- Upper half of a drone frame's end box, used at both ends. It clamps two arms.
- Datum: frame middle, parting plane; x outward, z up.
- Arm tubes: 41.275 mm, starting at (136, ±81), 48° off x, rising 1.3° and crossing the parting plane 33 mm along. Each pushes up with 2.5 kN, 66 mm along, and has a hole on top for an M4 screw, 57 mm along.
- Lower half: eight M6 bolts from below, 8 and 38 mm along each arm, 27 mm either side; pins of 6 mm at (102.5, ±62). A seal needs 0.5 mm above the plane.
- Side rails: tops at z = 32, |y| 80 to 103; M4 at x 70 and 103, |y| 86 and 96; 6 mm pin at (86, ±90).
- Nose or radar: flat face at x = 170, |y| to 56; M4 at (±46, 28). Cables pass through the face, |y| to 32 and z to 16.
- Top at z = 35: handles, M5 at (131, ±71 and ±109); antennas, M6 at (166, ±92).
- A 61 × 104 mm board lifts out at x = 130.5. A cover shuts its opening from above, M4 at (106 and 152, ±58).
- Yaw twists the box. 6,000 a year.

So many bosses on one thin shell, 6,000 times a year, call for die casting. In A380 the walls and roof are 3 mm with 1.5° of draft. A slide forms the flat end face without draft, so nose and radar sit square.

Each tube is held in two places: a collar at the outer wall, and a web 7 mm thick between the inner pair of bolts. Their spacing sets the 2.5 kN, and the collar is 3.7 mm thick to take it. The M6 threads are cut in this half, so all bolts go in from below and no nuts lie inside. An M4 screw through the collar's top fixes each arm's position.

The board's opening takes away much of the roof, which would let yaw twist the box. A rim runs round under the opening to carry that twist, deepest along the outer edge.

Tongues reach over the rails from x = 63, with a pin hole in each for shear. Two more pins stop the halves sliding on their soft seal.

The model, in build123d:

```python
"""Upper yoke."""

import math
from collections import namedtuple
from build123d import *

CORNER = (136, 81)  # where an arm and its leg start
CORNERS = {"front left": (1, 1), "rear left": (-1, 1), "rear right": (-1, -1), "front right": (1, -1)}
YOKE_IN, YOKE_OUT, YOKE_Y, YOKE_H, YOKE_WALL = 95, 170, 108, 35, 3
YOKE_ROOM = YOKE_H - YOKE_WALL
YOKE_GAP = 0.5  # each half of a yoke stops this short of the parting plane, to leave room for the seal between them
EAR_S, EAR_T, COLLAR_S, COLLAR_R = 46, 35, 66, 24.3  # s runs along an arm, t across it
YOKE_BOLTS = [(s, t) for s in (8, 38) for t in (-27, 27)]  # tightened to 3.5 N m
SADDLE_WEB, AERIAL_SLOT = 7, (15.5, 4, 19)  # a clamp's inner saddle; t, width and top of the slot that passes an antenna's lead
HATCH_RIM = [(YOKE_IN + 2, 27), (162, 17)]  # from x, and down to z: a rim under the hatch carries the frame's twist round it
HATCH_RIM_Y, HATCH_PLAY = 69, 0.55
YOKE_PINS, YOKE_PIN_BOSS = [(102.5, y) for y in (-62, 62)], 6  # they keep a yoke's halves from sliding on their seal
KEY_S, KEY_Z = 57, 27.5
FACE_Y, FACE_SCREW, NOSE_SCREW = 56, (46, 28), (24, 24)  # flat face for the nose or the rear radar; the nose's lower screws lie further in
WINDOW_Y, WINDOW_Z = 32, 16  # cable way into the nose
HOSE_HOLE, CABLE_HOLE = (109, 46, 12), (147, 0, 20)  # x, y and diameter in the lower yoke's floor
RAIL_X = 110
RAIL_IN = 80
RAIL_OUT = 103
TONGUE_X = 63
RAIL_PIN = (86, 90)
RAIL_PIN_D = 6
RAIL_SCREWS = [(x, y) for x in (70, 103) for y in (86, 96)]
HANDLE_Y = 90
HANDLE_SCREW = (131, 19)
POST_AT = (166, 92)
SOCKET_X = 116
SOCKET_SCREW_Y = 32
HATCH_SCREWS = [(x, y) for x in (106, 152) for y in (-58, 58)]
RAIL_NOTCH, NOTCH_FLARE, SEAL_FLARE = (RAIL_IN - 3, RAIL_OUT + 1.1), 0.9, 0.4  # from y, to y; a notch widens toward the parting, less on the rail seal's side
ARM_ANGLE = 48
ARM_RISE = 1.3
TUBE_D = 41.275
TUBE_R = TUBE_D / 2
LEG_ANGLE = 42
LEG_SCREW = (22, 12)
POWER_BOARD = (61, 104)
POWER_BOARD_X = 130.5
POWER_BOARD_Z = -26
SOCKET_SCREWS, POWER_BOARD_SCREWS = ([(x, y), (x, -y)] for x, y in ((SOCKET_X, SOCKET_SCREW_Y), (156, 31)))
POWER_SCREWS = SOCKET_SCREWS + POWER_BOARD_SCREWS
PITCH = {3: 0.5, 4: 0.7, 5: 0.8, 6: 1, 8: 1.25, 20: 1.5}
UP, DOWN = (0, 0, 1), (0, 0, -1)
CUT = Mode.SUBTRACT


def sin(degrees):
    return math.sin(math.radians(degrees))


def cos(degrees):
    return math.cos(math.radians(degrees))


def tan(degrees):
    return math.tan(math.radians(degrees))


def polar(r, degrees, about=(0, 0)):
    return about[0] + r * cos(degrees), about[1] + r * sin(degrees)


def heading(a, b):
    return math.degrees(math.atan2(b[1] - a[1], b[0] - a[0]))


def four(x, y):
    return [(sx * x, sy * y) for sx, sy in CORNERS.values()]


def both_y(half):
    """An outline, or a set of places, from its +y half."""
    return [*half, *((x, -y, *rest) for x, y, *rest in reversed(half))]


def both_x(half):
    return [*half, *((-x, *rest) for x, *rest in reversed(half))]


def outline(points, r=0, inset=0):
    clockwise = sum(a[0] * b[1] - a[1] * b[0] for a, b in zip(points, [*points[1:], points[0]])) < 0
    with BuildSketch() as sketch:
        Polygon(*(points[::-1] if clockwise else points), align=None)
        if inset:
            offset(amount=-inset, kind=Kind.INTERSECTION)
        if r:
            fillet(sketch.vertices(), r)
    return sketch.sketch


def oblong(w, h, r=0, at=(0, 0)):
    return outline([(at[0] + x, at[1] + y) for x, y in four(w / 2, h / 2)], r)


def discs(d, *places):
    with BuildSketch() as sketch:
        with Locations(*(places or [(0, 0)])):
            Circle(d / 2)
    return sketch.sketch


def eye(centre, r, first, *rest):
    """A lug: a round end about centre, with tangents to the first and the last of its other corners, which run anticlockwise."""
    touch = [polar(r, heading(centre, p) + way * math.degrees(math.acos(r / math.dist(centre, p))), centre) for p, way in ((first, -1), (rest[-1], 1))]
    with BuildSketch() as sketch:
        with BuildLine():
            sides = Polyline(touch[0], first, *rest, touch[1])
            TangentArc(touch[1], touch[0], tangent=sides % 1)
        make_face()
    return sketch.sketch


def prism(sketch, height, angle):
    with BuildPart() as feature:
        extrude(sketch, height, dir=UP)
    return Part([solid.draft([face for face in solid.faces() if abs(face.normal_at().Z) < 0.5], Plane.XY, angle) if angle else solid for solid in feature.solids()])


def pad(sketch, start, end, draft=0, on=Plane.XY, mode=Mode.ADD):
    """Extrudes a sketch from start to end along a plane's normal; it narrows toward the end by the draft."""
    feature = prism(sketch, abs(end - start), draft)
    add(on.offset(start).location * (feature if end > start else feature.mirror(Plane.XY)), mode=mode)


def axis_at(at, way):
    return Plane(at, z_dir=way).location


def revolved(profile, at=(0, 0, 0), way=UP):
    """A profile of (radius, height), revolved about an axis."""
    with BuildPart() as feature:
        revolve(Plane.XZ * outline(profile), Axis.Z)
    return axis_at(at, way) * feature.part


def turned(profile, at=(0, 0, 0), way=UP, mode=Mode.ADD):
    add(revolved(profile, at, way), mode=mode)


def rod(d, start, end, at=(0, 0, 0), way=UP, draft=0, mode=Mode.ADD):
    turned([(0, start), (d / 2, start), (d / 2 - abs(end - start) * tan(draft), end), (0, end)], at, way, mode)


ALONG = (1, 0, 0)
Drill = namedtuple("Drill", "at along d depth thread reamed", defaults=(0, False))  # thread: its depth


def drill_shape(hole):
    r = (hole.d - PITCH[hole.d] if hole.thread else hole.d) / 2
    mouth = [(hole.d / 2, -1), (hole.d / 2, hole.thread), (r, hole.thread)] if hole.thread else [(r, -1)]
    return revolved([(0, -1), *mouth, (r, hole.depth - 0.6 * r), (0, hole.depth)], hole.at, hole.along)


def drilled(holes):
    add([drill_shape(hole) for hole in holes], mode=CUT)


def at_corner(s, t, angle=ARM_ANGLE):
    return polar(t, angle + 90, polar(s, angle, CORNER))


def corner_place(sx, sy, angle, z=0):
    return Pos(sx * CORNER[0], sy * CORNER[1], z) * Rot(0, 0, heading((0, 0), (sx * cos(angle), sy * sin(angle))))


RISE = Pos(0, 0, -COLLAR_S / 2 * tan(ARM_RISE)) * Rot(0, -ARM_RISE, 0)  # an arm crosses the parting in the middle of its clamp
YOKE_PLAN = both_y([(YOKE_IN, YOKE_Y), (RAIL_X + 3, YOKE_Y), at_corner(EAR_S, EAR_T), at_corner(EAR_S, -EAR_T), (YOKE_OUT, 66.5)])
YOKE_BOLT_PLACES = both_y([at_corner(s, t) for s, t in YOKE_BOLTS])
LEG_SCREW_PLACES = both_y([at_corner(s, t, LEG_ANGLE) for s, t in four(*LEG_SCREW)])
HANDLE_SCREW_PLACES = both_y([(HANDLE_SCREW[0], HANDLE_Y + way * HANDLE_SCREW[1]) for way in (-1, 1)])
YOKE_ARMS = [corner_place(1, sy, ARM_ANGLE) for sy in (1, -1)]


def yoke_openings(side):
    """The notches in a yoke's walls, as (sketch in y and z, from x, to x): the cable window, and one for each rail."""
    def notch(y0, y1, high, flare0=NOTCH_FLARE, flare1=NOTCH_FLARE):
        return outline([(y0 - flare0, -side), (y1 + flare1, -side), (y1, side * high), (y0, side * high)])
    return [(notch(-WINDOW_Y, WINDOW_Y, WINDOW_Z), YOKE_OUT - 6, YOKE_OUT + 1),
            (notch(*RAIL_NOTCH, YOKE_ROOM, flare1=SEAL_FLARE), TONGUE_X - 1, YOKE_IN + 7),
            (notch(-RAIL_NOTCH[1], -RAIL_NOTCH[0], YOKE_ROOM, flare0=SEAL_FLARE), TONGUE_X - 1, YOKE_IN + 7)]


def hatch_way(margin):
    return oblong(POWER_BOARD[0] + 2 * margin, POWER_BOARD[1] + 2 * margin, 3, (POWER_BOARD_X, 0))


def yoke_casting(side):
    """side: 1 the upper half, -1 the lower."""
    rim, floor, back = side * YOKE_GAP, side * YOKE_ROOM, side * YOKE_H
    saddle_s, saddle_t = YOKE_BOLTS[1]
    with BuildPart() as yoke:
        pad(outline(YOKE_PLAN, 4), rim, back, 1.5)
        pad(oblong(3, 2 * FACE_Y, at=(YOKE_OUT - 1.5, 0)), rim, back)
        pad(outline(YOKE_PLAN, 2, YOKE_WALL), 0, floor, 1.5, mode=CUT)
        for way in (-1, 1):
            pad(outline([(x, way * y) for x, y in ((TONGUE_X, RAIL_IN), (YOKE_IN + 5, RAIL_IN - 2), (YOKE_IN + 5, RAIL_OUT), (TONGUE_X, RAIL_OUT))], 3), floor, back, 3)
        with Locations(*YOKE_ARMS):
            pad(oblong(SADDLE_WEB, 2 * saddle_t, at=(saddle_s, 0)), floor, side * 2, 1.5)  # the inner saddle, a web from boss to boss
            for s, t in YOKE_BOLTS:  # bosses, run into the walls
                pad(oblong(12.6, 12.6, 2.5, (s + 0.3, t + math.copysign(0.3, t))), floor, rim, 1.5)
        with Locations(*(arm * RISE for arm in YOKE_ARMS)):
            turned([(0, EAR_S - 2.5), (COLLAR_R, EAR_S - 2.5), (COLLAR_R, COLLAR_S - 1), (TUBE_R, COLLAR_S), (0, COLLAR_S)], way=ALONG)
            rod(11, 20, KEY_Z, (KEY_S, 0, 0), UP, 5)
            rod(TUBE_D, 0, COLLAR_S + 1, way=ALONG, mode=CUT)
        split(bisect_by=Plane.XY.offset(rim), keep=Keep.TOP if side > 0 else Keep.BOTTOM)
        for y in (-FACE_SCREW[0], FACE_SCREW[0]):
            pad(oblong(5.5, 10, 1.5, (YOKE_OUT - 4.25, y)), floor, side * 15, 1.5)
            pad(oblong(8, 7.5, 1, (YOKE_OUT - 5.5, math.copysign(64.5, y))), floor, rim, 1.5)
        for x, y in YOKE_PINS:
            pad(eye((x, y), YOKE_PIN_BOSS, *((YOKE_IN + 1.5, y + way * YOKE_PIN_BOSS) for way in (1, -1))), floor, rim, 1.5)
        pad(discs(5.5, *YOKE_PINS), rim, side * 26, 1.5, mode=CUT)
        for sketch, start, end in yoke_openings(side):
            pad(sketch, start, end, on=Plane.YZ, mode=CUT)
        if side > 0:
            t, wide, top = AERIAL_SLOT
            for arm, way in zip(YOKE_ARMS, (-1, 1)):
                pad(oblong(SADDLE_WEB + 2, wide, at=(saddle_s, way * t)), rim, top, 1.5, Plane(arm), CUT)
            for x, z in HATCH_RIM:
                pad(outline(both_y([(x, HATCH_RIM_Y), (YOKE_OUT - 2, HATCH_RIM_Y)])) - hatch_way(HATCH_PLAY), floor, z, 1.5)
            pad(discs(15, *HANDLE_SCREW_PLACES) + discs(12, *both_y([POST_AT])), floor, floor - 5, 3)
            pad(discs(3.8, *HANDLE_SCREW_PLACES, *both_y([POST_AT])), back, floor - 5, 2, mode=CUT)
            pad(discs(4.7, *YOKE_BOLT_PLACES), rim, 16, 1.5, mode=CUT)
            pad(discs(4.7, *YOKE_BOLT_PLACES), back, 19, 1.5, mode=CUT)
            pad(hatch_way(HATCH_PLAY), floor, back, -3, mode=CUT)
        else:
            pad(discs(6.3, *YOKE_BOLT_PLACES), rim, back, 1.2, mode=CUT)
            for at in both_y([(YOKE_OUT - 4.25, NOSE_SCREW[0])]):
                pad(oblong(5.5, 10, 1.5, at), floor, -WINDOW_Z - 2, 1.5)
            pad(discs(7, *POWER_SCREWS), floor, POWER_BOARD_Z, 3)
            for x, y, d in (*both_y([HOSE_HOLE]), CABLE_HOLE):
                pad(discs(d, (x, y)), floor, back, 3, mode=CUT)
    return yoke.part


def yoke_holes(side):
    back, inward = side * YOKE_H, (0, 0, -side)
    holes = [Drill((x, y, back), inward, 4.5, 6) for x, y in both_y(RAIL_SCREWS)]
    holes += [Drill((x, y, back), inward, RAIL_PIN_D, 7) for x, y in both_y([RAIL_PIN])]
    holes += [Drill((x, y, side * YOKE_GAP), (0, 0, side), RAIL_PIN_D, 8) for x, y in YOKE_PINS]
    holes += [Drill((YOKE_OUT, way * FACE_SCREW[0], side * FACE_SCREW[1]), (-1, 0, 0), 4, 13, 10) for way in (-1, 1)]
    if side > 0:
        keys = [Plane(arm * RISE * axis_at((KEY_S, 0, KEY_Z), DOWN)) for arm in YOKE_ARMS]
        holes += [Drill(tuple(key.origin), tuple(key.z_dir), 4, 12, 9) for key in keys]
        holes += [Drill((x, y, YOKE_GAP), UP, 6, YOKE_H + 3, 18) for x, y in YOKE_BOLT_PLACES]
        holes += [Drill((x, y, back), inward, 5, 13, 10) for x, y in HANDLE_SCREW_PLACES]
        holes += [Drill((x, y, back), inward, 6, 14, 10.5) for x, y in both_y([POST_AT])]
        return holes + [Drill((x, y, back), inward, 4, 13, 10) for x, y in HATCH_SCREWS]
    holes += [Drill((YOKE_OUT, y, -z), (-1, 0, 0), 4, 12, 9) for y, z in both_x([NOSE_SCREW])]
    holes += [Drill((x, y, back), inward, 6.6, YOKE_H + 3) for x, y in YOKE_BOLT_PLACES]
    holes += [Drill((x, y, back), inward, 5.5, 6) for x, y in LEG_SCREW_PLACES]
    return holes + [Drill((x, y, POWER_BOARD_Z), DOWN, 3, 13, 10.5) for x, y in POWER_SCREWS]


side = 1

with BuildPart() as part:
    add(yoke_casting(side))
    drilled(yoke_holes(side))

result = part.part
```
